Under a mopping robot a wheel carrier of glass-filled PBT swivels endlessly, and a separate bearing must guide it and rest the body's weight on it. From the carrier's flat shoulder at height 0, a 7.9 mm neck rises through the ABS gearbox floor, whose 10.5 mm seat runs from 1.0 to 5.5 mm with a boss about 14 mm across round its mouth; a steel shim lies on top of that floor and must not be lifted. The bearing takes about 5 N in use and 21 N in a jolt, and has to turn easily with as little as 20 mN m available, splashed with water and detergent; 100,000 a year are dropped in by hand.

Free swivelling matters more here than a close fit. The bore is 8.15 mm, 0.25 mm over the neck, and the material is acetal, which slides on filled PBT with little friction and hardly swells in water.

A flange 14 mm across and 1 mm thick lies between shoulder and gearbox boss and carries the weight. At a mean radius of 5.5 mm and a friction of 0.2, 5 N costs 5.5 mN m, under a third of what is available. A 21 N jolt on the 57 mm² or so where flange and boss meet is only 0.4 MPa.

The body is 10.3 mm across, so it drops into its seat without a press that would close the bore. It ends at 5.4 mm, 0.1 mm below the gearbox floor, so the shim rests on the floor and stays clear of the bush. The bush is kept in by its flange, between the gearbox boss above and the carrier's shoulder below. Chamfers lead in the neck and the seat. It is moulded with its thrust face free of any gate.

The part in OpenSCAD (millimetres):

```openscad
/* Thrust bush. The carrier's shoulder, height 0 in the brief, lies at z = 22.5 (HUB_TOP) here. */

$fn = 96;

WELL_Z = 26;
HUB_TOP = 22.5;
BUSH_SEAT = 10.5;
BUSH_BORE = 8.15;
BUSH_FLANGE = [14, 1];  // diameter, thickness
BUSH_D = BUSH_SEAT - 0.2;
BOX_FLOOR = WELL_Z + 2;
CHAMFER = 0.3;

top = BOX_FLOOR - 0.1;
flange = HUB_TOP + BUSH_FLANGE[1];

module bush() {
    rotate_extrude()
        polygon([
            // flange
            [BUSH_BORE / 2 + CHAMFER, HUB_TOP],
            [BUSH_FLANGE[0] / 2, HUB_TOP],
            [BUSH_FLANGE[0] / 2, flange],
            // sleeve, chamfered at the top rim
            [BUSH_D / 2, flange],
            [BUSH_D / 2, top - CHAMFER],
            [BUSH_D / 2 - CHAMFER, top],
            // bore, with a lead-in at the flange
            [BUSH_BORE / 2, top],
            [BUSH_BORE / 2, HUB_TOP + CHAMFER]
        ]);
}

bush();
```
